Two a year are needed of a small post that does two jobs in a prosthetic elbow: it ends the 3.5 mm housing of a lock cable while the 1.2 mm cord runs on through it, and it stops the elbow's turning about the upper arm. It stands in a reamed 5.5 mm hole through a 7 mm aluminium head, 22 mm from the turning axis.

Measured up from the head's top face, a turning plate with a 6.7 mm wide curved slot occupies 1.5 to 8 mm. Above the plate, a rim leaves room out to 26 mm from the axis. The housing arrives from above. A knock on the forearm at the end of its turn puts 10 N m about the axis onto the post.

At 22 mm, 10 N m is 455 N on the side of a thin hollow post, so I want steel: 42CrMo4, turned and blackened.

The foot is 5.53 mm in diameter, a press fit in the 5.5 mm hole, and 6.8 mm long, so it ends just inside the head. Above it the post steps out to 6.4 mm. The shoulder sets the height, and the slot keeps 0.3 mm of play.

A 2 mm bore takes the cord. The pocket for the housing is 3.6 mm wide and 6 mm deep, and I make the post 15 mm tall so that the pocket's floor lies 9 mm up, above the plate. The stop load therefore meets metal weakened only by the 2 mm bore. With the force about 4.75 mm above the head, bending at the foot is 2160 N mm over 16.3 mm³, or 132 MPa, well inside this steel's strength.

CAD program (FreeCAD, mm):

```python
"""Cable post, upright along z. The head's top face lies at z = 42."""

import FreeCAD as App
import Part
from FreeCAD import Vector

CHAMFER = 0.4
CABLE_POST = [
    (0, 35.2),
    (2.764 - CHAMFER, 35.2),
    (2.764, 35.2 + CHAMFER),
    (2.764, 42),
    (3.2, 42),
    (3.2, 57 - CHAMFER),
    (3.2 - CHAMFER, 57),
    (0, 57),
]  # seats the lock cable's housing, and stops the turntable


def turned(profile):
    points = [Vector(r, 0, z) for r, z in profile]
    face = Part.Face(Part.makePolygon(points + points[:1]))
    return face.revolve(Vector(0, 0, 0), Vector(0, 0, 1), 360)


def drilled(shape, d, depth, start, direction):
    """Cuts a flat-bottomed hole from the start point along the direction."""
    return shape.cut(Part.makeCylinder(d / 2, depth, start, direction))


post = turned(CABLE_POST)
post = drilled(post, 3.6, 6, Vector(0, 0, 57), Vector(0, 0, -1))
post = drilled(post, 2, 16, Vector(0, 0, 35.2), Vector(0, 0, 1))

result = post.removeSplitter()
Part.show(result)
```
